Carries one 2.5-inch drive and slides into a server bay. x is from the middle, y from the front wall's rear face, z from mid-height.
- Drive: 69.6 to 70.1 wide, 15 high; M3 threads at y −14 and −90.6, 3 above its base; 0.1 film beneath, on the right flange only, at x 22.5 to 31.5, y −104.5 to −11; flat screw heads to be sunk.
- Bay walls: x ±37.2.
- Bezel: 2.5 posts at x ±31.3, z ±4.3.
- Shield on the wall's front: 64 vents, rows of 16, 17, 16 and 15 upward, pitch 3.6; folded rows beyond z ±6.9, across x ±33.75, back to y −2.2.
- Outside each rail, a 4 × 0.2 spring at z −2.5: holes 1.7 at y −68 and −63; passes inward at y −57; knee emerges between y −45 and −28.
- Inside, a 0.15 clip: holes 1.7 at y −8.5 and −5.3, z 0; locating holes 1.0 at y −8.7, z ±3; 2.5 wide fingers emerge at z ±3.7, forward of y −6.8.
- 45 N along y at x −32.5.
- Under 40 g; 200,000 a year.
- No forming beside folds in the die.

The drive leaves little room at the sides, and the frame must conduct, so it is one folded piece of 0.8 mm DC01 steel, zinc plated, from a progressive die. It weighs about 35 g.

- The rails stand 71.2 mm apart inside. Screw seats dished 0.5 mm inward bring that to 70.2, so a 70.1 mm drive enters and the heads sink into the cones.
- These seats run into the flange's fold. Slots 7.6 mm long relieve it, and a press forms the seats after folding.
- The spring's seat is sunk 0.5 mm, which keeps the staked heads below the rail's outer face. Half-sheared pegs hold springs and clips without rivets.
- The wall stops at z ±6.8 and the flanges start at y −4, both clear of the shield's folds.
- Vents are 2.8 mm across flats, leaving webs one sheet thick.
- The rails' upper rear corners have a 6.5 mm radius to lead into the bay.

The part in CadQuery (millimetres):

```python
"""Frame."""

from math import copysign, cos, radians, sin, sqrt, tan
import cadquery as cq

SHEET, BEND_R, CORNER_R = 0.8, 0.4, 0.4
RAIL_IN, RAIL_Z, RAIL_END, RAIL_R = 35.6, 8, -103.5, 6.5
RAIL_OUT, BEND_X, WALL_Z = RAIL_IN + SHEET, RAIL_IN - BEND_R, RAIL_Z - SHEET - BEND_R
FLANGE_FRONT, FLANGE_R = -4, 1
FLANGES = {-1: (8.5, RAIL_END, 5), 1: (15, -106, 2)}  # left and right: width, rear end, its corner radius
FILM_T, DRIVE_HOLE_Z = 0.1, 3
SCREW_Y, SCREW_D = (-14, -90.6), 3.4  # SFF-8201 side holes, M3, 76.6 apart and 3 above the drive's base
SCREW_Z = SHEET + FILM_T + DRIVE_HOLE_Z - RAIL_Z  # the drive lies on flange and film, and one 15 high stays within the rails
DISH_D, DISH_H = 5, 0.5  # the dishes stand 70.2 apart, for an SFF-8201 drive 69.85 wide
SINK_D = 5.6  # their 90 degree cones sink the drive's M3 flat heads, 5 to 5.5 across
RELIEF_L, RELIEF_IN = 7.6, 1
TOP_HOLE_Z, TOP_HOLE_D = 5.7, 2.5
NICK = [(-96.8, RAIL_Z), (-96.2, RAIL_Z - 0.3), (-95.6, RAIL_Z)]  # where the rounded corner meets the top edge
LEAF_Z, WINDOW_H = -2.5, 4.6
SEAT_Y, SEAT_W, SEAT_H, SEAT_SLOPE = -75.5, 4.2, 0.5, 20  # the side spring's sunken seat, and the ramp at its rear end
WINDOW_Y, SLOT_Y = (-48.5, -24.5), (-58.2, -56)
NOTCH_Y, NOTCH_X, NOTCH_Z, NOTCH_H = -7, 34.3, 3.7, 3
PEG_D = 1.6
PEG_H = 0.45
PEG_HEAD_D = 2.1
LEAF_PEGS = [(-68, LEAF_Z), (-63, LEAF_Z)]
CLIP_PEGS, LOCATORS = [(-8.5, 0), (-5.3, 0)], [(-8.7, -3), (-8.7, 3)]
DIMPLE_D, DIMPLE_H, DIMPLE_PITCH = 0.8, 0.3, 2.5
DIMPLE_OFF = SEAT_W / 2 + 1  # the rows stand a little off the seat's sheared edges
DIMPLE_ROWS = (-72.5, 6), (-54.8, 3)  # first y, count
CORNER_DIMPLES, TONGUE_DIMPLE = [(-9.7, 5.6), (-7.7, 5.6), (-10.7, 3)], (-2.6, 0)
DIMPLES = [(y + k * DIMPLE_PITCH, LEAF_Z + side * DIMPLE_OFF) for y, count in DIMPLE_ROWS for k in range(count) for side in (-1, 1)]
DIMPLES += [(y, side * z) for y, z in CORNER_DIMPLES for side in (-1, 1)] + LOCATORS + [TONGUE_DIMPLE]
SEAT_PATH = [(SHEET / 2, SEAT_Y - SHEET), (SHEET / 2, SEAT_Y), (SHEET / 2 - SEAT_H, SEAT_Y + SEAT_H / tan(radians(SEAT_SLOPE))),
             (SHEET / 2 - SEAT_H, SLOT_Y[0])]  # its middle line, as (out from the rail's inner face, y)
VENT_PITCH, VENT_Z = 3.6, 5.6
VENT_ROWS = (16, 17, 16, 15)  # from the bottom up
WALL_VENT = VENT_PITCH - SHEET  # webs as wide as the sheet is thick
LEAF_T = 0.2
CLIP_T = 0.15
RECESS_X = 34
POST_X = 31.3
POST_Z = 4.3
POST_HOLE = 2.8
POSTS = [(x, z) for x in (-POST_X, POST_X) for z in (-POST_Z, POST_Z)]


def about(middle, size):
    return middle - size / 2, middle + size / 2


def block(xs, ys, zs):
    """A block between three pairs of limits."""
    return cq.Workplane("XY", origin=(xs[0], ys[0], zs[0])).box(
        xs[1] - xs[0], ys[1] - ys[0], zs[1] - zs[0], centered=False)


def rounds(x, spots, diameter, height):
    """Round pegs that stand on a plane across x."""
    return cq.Workplane("YZ", origin=(x, 0, 0)).pushPoints(spots).circle(diameter / 2).extrude(height)


def cones(x, spots, diameter, height, taper):
    """Round dents that run inward from a plane across x, and narrow that way."""
    cone = cq.Solid.makeCone(diameter / 2, diameter / 2 - height * tan(radians(taper)), height,
                             cq.Vector(0, 0, 0), cq.Vector(0, 0, -1))
    return cq.Workplane("YZ", origin=(x, 0, 0)).pushPoints(spots).eachpoint(lambda loc: cone.moved(loc), True)


def bent(section, path, thickness, radius):
    """The section of a bent strip on a workplane, from its middle line and inside radius."""
    points = [cq.Vector(x, y, 0) for x, y in path]
    for line in (points, points[::-1]):  # up the left side, and back along the other
        ways = [(b - a).normalized() for a, b in zip(line, line[1:])]
        normals = [cq.Vector(-way.y, way.x, 0) for way in ways]
        start, end = line[0] + normals[0] * (thickness / 2), line[-1] + normals[-1] * (thickness / 2)
        section = section.moveTo(start.x, start.y) if line is points else section.lineTo(start.x, start.y)
        for corner, n, m in zip(line[1:], normals, normals[1:]):
            middle_r = copysign(radius + thickness / 2, n.cross(m).z)
            side_r = middle_r - thickness / 2
            centre = corner + (n + m) * (middle_r / (1 + n.dot(m)))
            first, mid, last = (centre - v * side_r for v in (n, (n + m).normalized(), m))
            section = section.lineTo(first.x, first.y).threePointArc((mid.x, mid.y), (last.x, last.y))
        section = section.lineTo(end.x, end.y)
    return section.close()


def vent_corners(across_flats):
    """Corners (x, z) of each hexagonal vent, row by row; the outer rows are cut off square."""
    radius, rows = across_flats / sqrt(3), []
    for row, count in enumerate(VENT_ROWS):
        z = (row - (len(VENT_ROWS) - 1) / 2) * VENT_PITCH * sqrt(3) / 2
        cell = [(radius * sin(radians(a)), z + radius * cos(radians(a))) for a in range(360, 0, -60)]
        if abs(z) + radius > VENT_Z:
            cell = [(u, v if abs(v) < abs(z) else VENT_Z * z / abs(z)) for u, v in cell if abs(v) < VENT_Z]
        rows.append([[((k - (count - 1) / 2) * VENT_PITCH + u, v) for u, v in cell] for k in range(count)])
    return rows


def panel_holes(across_flats):
    """The vents and post holes of the front wall, as a sketch."""
    holes = cq.Workplane("XZ")
    for row in vent_corners(across_flats):
        for cell in row:
            holes = holes.polyline(cell).close()
    return holes.pushPoints(POSTS).circle(POST_HOLE / 2)


def rail(side, staked):
    """One rail with its flange and half the front wall."""
    screws = [(y, SCREW_Z) for y in SCREW_Y]
    width, end, end_r = FLANGES[side]
    x, z = RAIL_IN + SHEET / 2, SHEET / 2 - RAIL_Z
    half = (
        bent(cq.Workplane("XY"), [(0, SHEET / 2), (x, SHEET / 2), (x, RAIL_END)], SHEET, BEND_R)
        .extrude(RAIL_Z, both=True)
        .cut(block((0, RECESS_X), (0, SHEET), (WALL_Z, RAIL_Z)))
        .cut(block((0, RAIL_OUT), (RAIL_END, SHEET), (-RAIL_Z, -WALL_Z)))
        .edges("|X").edges("<Y").edges(">Z").fillet(RAIL_R)
    )

    # Flange
    strip = bent(cq.Workplane("XZ", origin=(0, FLANGE_FRONT, 0)), [(x, 0), (x, z), (BEND_X - SHEET, z)], SHEET, BEND_R)
    half = half.union(strip.extrude(FLANGE_FRONT - RAIL_END))
    flange = block((RAIL_OUT - width, BEND_X), (end, FLANGE_FRONT), (-RAIL_Z, SHEET - RAIL_Z))
    flange = flange.edges("|Z").edges("<X").edges(">Y").fillet(FLANGE_R)
    rear = flange.edges("|Z").edges("<Y")
    half = half.union((rear if end < RAIL_END else rear.edges("<X")).fillet(end_r))

    # Dished screw seats, pressed with the stakes; they run out into a relief of the flange's bend
    if staked:
        half = half.union(cones(RAIL_IN, screws, DISH_D + 2 * DISH_H, DISH_H, 45))
        half = half.cut(cones(RAIL_OUT, screws, SINK_D, SHEET + DISH_H, 45))
    for y in SCREW_Y:
        half = half.cut(block((BEND_X - RELIEF_IN, RAIL_OUT), about(y, RELIEF_L), (-RAIL_Z, -WALL_Z)))

    # The side spring's seat is sheared along both sides and set in
    half = half.cut(block((RAIL_IN, RAIL_OUT), (SEAT_PATH[0][1], SLOT_Y[1]), about(LEAF_Z, SEAT_W)))
    seat = bent(cq.Workplane("XY", origin=(RAIL_IN, 0, LEAF_Z)), SEAT_PATH, SHEET, BEND_R)
    half = half.union(seat.extrude(SEAT_W / 2, both=True))

    # Dimples, holes and windows
    half = half.union(cones(RAIL_IN, DIMPLES, DIMPLE_D, DIMPLE_H, 10))
    half = half.cut(cones(RAIL_OUT, DIMPLES, DIMPLE_D, DIMPLE_H, 10))
    half = half.cut(rounds(RAIL_OUT, screws, SCREW_D, NOTCH_X - RAIL_OUT))
    half = half.cut(rounds(RAIL_OUT, [(y, TOP_HOLE_Z) for y in SCREW_Y], TOP_HOLE_D, NOTCH_X - RAIL_OUT))
    half = half.cut(cq.Workplane("YZ", origin=(RAIL_OUT, 0, 0)).polyline(NICK).close().extrude(NOTCH_X - RAIL_OUT))
    windows = [(ys, about(LEAF_Z, WINDOW_H)) for ys in (WINDOW_Y, SLOT_Y)]
    windows += [((NOTCH_Y, 2 * SHEET), about(level, NOTCH_H)) for level in (-NOTCH_Z, NOTCH_Z)]
    for ys, zs in windows:
        half = half.cut(block((NOTCH_X, RAIL_OUT), ys, zs).edges("|X").fillet(CORNER_R))

    # Half-sheared pegs, staked to flat heads over clip and spring
    for spots, pit, peg, way, grip in ((CLIP_PEGS, RAIL_OUT, RAIL_IN, -1, CLIP_T),
                                       (LEAF_PEGS, RAIL_IN - SEAT_H, RAIL_OUT - SEAT_H, 1, LEAF_T)):
        half = half.cut(rounds(pit, spots, PEG_D, way * PEG_H))
        half = half.union(rounds(peg, spots, PEG_D, way * (grip if staked else PEG_H)))
        if staked:
            head_h = (PEG_H - grip) * (PEG_D / PEG_HEAD_D) ** 2
            half = half.union(rounds(peg + way * grip, spots, PEG_HEAD_D, way * head_h))
    return half if side > 0 else half.mirror("YZ")


staked = True

frame = rail(-1, staked).union(rail(1, staked))
frame = frame.cut(panel_holes(WALL_VENT).extrude(-SHEET))

result = frame
```
